- Closes the open end of a steel tube in a net frame and gives the net's corner something to be fixed to.
- The tube is 12 mm outside and 9 mm inside, cut square.
- A webbing cap 1.2 mm thick goes over the closed end, held by one 3.5 x 16 mm tapping screw on the tube's axis.
- The net pulls with about 10 N, and with up to 40 N when somebody takes hold of it.
- The end is handled, so no sharp edges.
- Needed: 9,000 a year, pressed in by hand tools.

A tapping screw wants a tough plastic that doesn't split, so this is moulded in nylon. The shank is 9.08 mm across in a 9 mm bore and 12 mm long. Its last 1.5 mm tapers by 0.6 mm on the radius, so it starts by hand before it is pressed home. The screw cuts into a 2.8 mm hole and spreads the shank, which tightens the grip just where the net pulls; the 40 N is still to be tested.

Draft on the shank would leave only one end gripping. The mould therefore parts along the plug's axis, and a slide forms the screw hole. The hole runs right through, because under the webbing the 16 mm screw reaches nearly to the plug's inner end.

The head is 12 mm across, flush with the tube, and 3 mm high with a 1 mm radius for hands and webbing.

The model, in FreeCAD:

```python
"""Tube plug."""

import math
import FreeCAD as App
import Part
from FreeCAD import Vector

TUBE_D = 12
TUBE_WALL = 1.5
PILOT = {2.2: 1.75, 2.9: 2.3, 3.5: 2.8}
PLUG_HEAD, PLUG_L = 3, 12

shank, core = TUBE_D / 2 - TUBE_WALL + 0.04, PILOT[3.5] / 2
head, radius = TUBE_D / 2, 1

# half section in the XZ plane, with the head's outer edge rounded
line = Part.makePolygon([
    Vector(head - radius, 0, PLUG_HEAD),
    Vector(core, 0, PLUG_HEAD),
    Vector(core, 0, -PLUG_L),
    Vector(shank - 0.6, 0, -PLUG_L),
    Vector(shank, 0, 1.5 - PLUG_L),
    Vector(shank, 0, 0),
    Vector(head, 0, 0),
    Vector(head, 0, PLUG_HEAD - radius),
])
bend = radius * (1 - math.sqrt(0.5))
arc = Part.Arc(
    Vector(head, 0, PLUG_HEAD - radius),
    Vector(head - bend, 0, PLUG_HEAD - bend),
    Vector(head - radius, 0, PLUG_HEAD),
).toShape()
face = Part.Face(Part.Wire(line.Edges + [arc]))
plug = face.revolve(Vector(0, 0, 0), Vector(0, 0, 1), 360)

result = plug
Part.show(result)
```
